One a year: the floor of a small robot's turning turret. It joins the turret's two side walls, the servo that turns it and the bearing housing below.

Datum: turning axis, x forward.
- Servo, shaft down on the axis: case 40.4 x 20 mm, centred at x = 10. Its flange rests on the floor, with M3 holes at x = -14.25 and 34.25, y = -5 and 5. Stall torque 1.08 N m.
- Bearing housing: 74 mm across, against the underside, with M3 screws at x = -28 and 28, y = -15.5 and 15.5. Its top 6 mm is bored 47.4 mm, cut flat at y = -31.8 and 31.8 for the walls' feet, notched for the nuts of the walls' screws, and open from the bore to the front over a width of 21 mm. The servo's case and nuts, which reach below the floor, lie in the bore and this opening.
- Side walls: 4 mm thick, inner faces at y = -32 and 32. Each has a foot 42 mm wide that passes down beside the floor, with M4 x 16 screws at x = -16 and 16, square to the wall at the floor's mid-thickness.
- The arm on the walls tilts the floor with about 0.9 N m.
- The walls must come off with a screwdriver. Dry classroom.

All the neighbours meet this part in plan, so it is a flat disc: 6 mm plywood, laser cut, radius 44 mm.

The hard joint is the wall, whose screws enter the disc's edge. Threads in the edge of plywood would split it. Each screw therefore runs in a T-slot 4.3 mm wide and 13 mm deep, with a pocket of 7.2 x 3.4 mm that holds an M4 nut against turning. The pocket is open above and below, so the nut is glued in, and stays there when the screw comes out. Its corners stand 1 mm out of the wood on either side, and those below lie in the housing's notches. A screwdriver from outside is then enough.

The disc is cut back to y = -32 and 32 over 42.2 mm. That leaves an ear about 9 mm long at each end of a wall's foot, which stops it sliding fore and aft, and the screws' grip keeps it from lifting.

The servo drops into a window of 41 x 20.5 mm. At stall its flange loads each pair of screws with 1.08 / 0.0485 = 22 N. Between the window and the T-slots 8.7 mm of wood remains.

The model, in FreeCAD:

```python
"""Turret floor."""

import FreeCAD as App
import Part
from FreeCAD import Vector

THICK_PLY = 6
M3_HOLE = 3.2
TAB_PLAY = 0.2
RING_SCREWS = [(x, y) for x in (-28, 28) for y in (-15.5, 15.5)]
FLOOR_R = 44
SERVO_OFFSET = 10
SERVO_WINDOW = (41, 20.5)
SERVO_HOLES = [(x - SERVO_OFFSET, y) for x in (-24.25, 24.25) for y in (-5, 5)]
CHEEK_IN = 32
TONGUE_WIDTH = 42
TONGUE_SCREW_X = 16
T_SLOT_WIDTH, T_SLOT_DEPTH, T_NUT_DEPTH, T_NUT_POCKET = 4.3, 13, 4, (7.2, 3.4)


def block(x, y, width, depth):
    """Box through the floor, centred on x, y."""
    return Part.makeBox(width, depth, THICK_PLY, Vector(x - width / 2, y - depth / 2, 0))


def holes(points, d):
    return [Part.makeCylinder(d / 2, THICK_PLY, Vector(x, y, 0)) for x, y in points]


def servo_window():
    return [block(-SERVO_OFFSET, 0, *SERVO_WINDOW)] + holes(SERVO_HOLES, M3_HOLE)


def t_slots(xs):
    """Slots for M4 screws and captive nuts, in from both cheeks."""
    slots = []
    for side in (-1, 1):
        for x in xs:
            slots.append(block(x, side * CHEEK_IN, T_SLOT_WIDTH, 2 * T_SLOT_DEPTH))
            nut_y = side * (CHEEK_IN - T_NUT_DEPTH - T_NUT_POCKET[1] / 2)
            slots.append(block(x, nut_y, *T_NUT_POCKET))
    return slots


# The cylinder's seam is turned to +y, where the cheek cuts it away
floor = Part.makeCylinder(FLOOR_R, THICK_PLY).rotated(Vector(0, 0, 0), Vector(0, 0, 1), 90)

cuts = [block(0, y, TONGUE_WIDTH + TAB_PLAY, 2 * (FLOOR_R - CHEEK_IN)) for y in (-FLOOR_R, FLOOR_R)]
cuts += t_slots((-TONGUE_SCREW_X, TONGUE_SCREW_X))
cuts += [s.rotated(Vector(0, 0, 0), Vector(0, 0, 1), 180) for s in servo_window()]
cuts += holes(RING_SCREWS, M3_HOLE)

result = floor.cut(cuts).removeSplitter()
Part.show(result)
```
